Design the arm that carries one rear motor of a quadcopter, 3,000 a year. Taking the motor's axis as datum, two M2 screws at 95.1 and 105.9 mm inboard clamp the arm between flat plates. The motor stands on top with four M2 screws on a 12 mm circle, at 45 degrees to the arm, and a strut to the front arm lies flat against the underside on two of them; a 4.2 mm washer and its screw head turn with the shaft and reach 1.6 mm below the motor's face. The bell above is 24.4 mm across and should not be the first thing to strike a wall head on. The motor lifts with up to 7 N. Its leads run inboard on the arm's top under a flat cover 6 mm wide. Crashes are expected, and an arm that bends is better than one that snaps.

The moment grows steadily from motor to root, so the section should too. I take 7075-T6 plate, 4 mm thick and 7.6 mm wide, which also seats the 6 mm cover. At the outer root screw, 7 × 95.1 = 665 N·mm acts on (7.6 − 2.2) × 4² / 6 = 14.4 mm³: 46 MPa. With a yield near 500 MPa, the arm bends at about 76 N.

Further out that section is more than the load needs. A channel 4.4 mm wide and 2.8 mm deep is milled from below, from 12 to 66.5 mm inboard of the motor. It leaves a 1.2 mm skin on top, brings the stress at its inner end to about 45 MPa, and saves 1.9 g.

The head is forked. Its tines reach 14.6 mm outward, past the bell's 12.2 mm. A 5 mm hole clears the turning washer. Both faces are chamfered 0.4 mm, and the arm is anodised.

CAD program (build123d, mm):

```python
"""Rear arm."""

import math
from build123d import *

M2_CLEAR = 2.2
ARM_T = 4
EDGE = 0.4
REAR_MOTOR = Vector(92.5, 68)
REAR_ROOT = Vector(8.8, 3.2)
ROOT_PITCH = 10.8
ARM_W = 7.6
HEAD_CROTCH = (8, 0, 2.5)
HEAD_TINE = [(14.9, 9.5, 1.2), (13.3, 11.8, 1.2)]
HEAD_WAIST = [(-0.6, 6.2, 2.5), (-3.6, 7.9, 2.5), (-6.8, 7.2, 3)]
HEAD_NECK_X, HEAD_NECK_R = -10.5, 6
CHANNEL_W, CHANNEL_DEEP, CHANNEL_FROM, CHANNEL_SHARE = 4.4, 2.8, 12, 0.7  # lightens the outer part of each arm from below
MOTOR_CIRCLE, SHAFT_RELIEF = 12, 5  # 2004 motor mount: four M2 on a 12 mm circle


def rounded(corners):
    """A polygon with a radius of its own at each corner."""
    points, bends = [Vector(c[:2]) for c in corners], []
    for k, (corner, (_, _, radius)) in enumerate(zip(points, corners)):
        back, on = (points[k - 1] - corner).normalized(), (points[(k + 1) % len(points)] - corner).normalized()
        half = math.radians(back.get_angle(on)) / 2
        leg, crest = radius / math.tan(half), radius / math.sin(half) - radius
        bends.append((corner + back * leg, corner + (back + on).normalized() * crest, corner + on * leg))
    with BuildSketch() as sketch:
        with BuildLine():
            for before, bend, (_, _, radius) in zip([bends[-1], *bends], bends, corners):
                Line(before[2], bend[0])
                if radius:
                    ThreePointArc(*bend)
        make_face()
    return sketch.sketch


def motor_holes():
    return PolarLocations(MOTOR_CIRCLE / 2, 4, start_angle=45)


def break_edges(part, *heights):
    """The outer edges of a routed plate's faces at these heights."""
    return [e for f in part.faces().filter_by(Plane.XY) if any(abs(f.center().Z - z) < 0.01 for z in heights) for e in f.outer_wire().edges()]


REAR_ARM_L = (REAR_MOTOR - REAR_ROOT).length


def channel_sketch(length):
    end = CHANNEL_SHARE * (length - ROOT_PITCH)
    with BuildSketch() as sketch:
        with Locations((-(CHANNEL_FROM + end) / 2, 0)):
            SlotOverall(end - CHANNEL_FROM, CHANNEL_W)
    return sketch.sketch


length = REAR_ARM_L

half = [*HEAD_TINE, *HEAD_WAIST, (HEAD_NECK_X, ARM_W / 2, HEAD_NECK_R), (-length - ARM_W / 2, ARM_W / 2, ARM_W / 2 - EDGE)]
with BuildPart() as part:
    extrude(rounded([HEAD_CROTCH, *half, *[(x, -y, r) for x, y, r in reversed(half)]]), ARM_T)
    chamfer(break_edges(part, 0, ARM_T), EDGE)
    extrude(channel_sketch(length), CHANNEL_DEEP, mode=Mode.SUBTRACT)
    Hole(SHAFT_RELIEF / 2)
    with motor_holes():
        Hole(M2_CLEAR / 2)
    with Locations((-length, 0), (ROOT_PITCH - length, 0)):
        Hole(M2_CLEAR / 2)

result = part.part
```
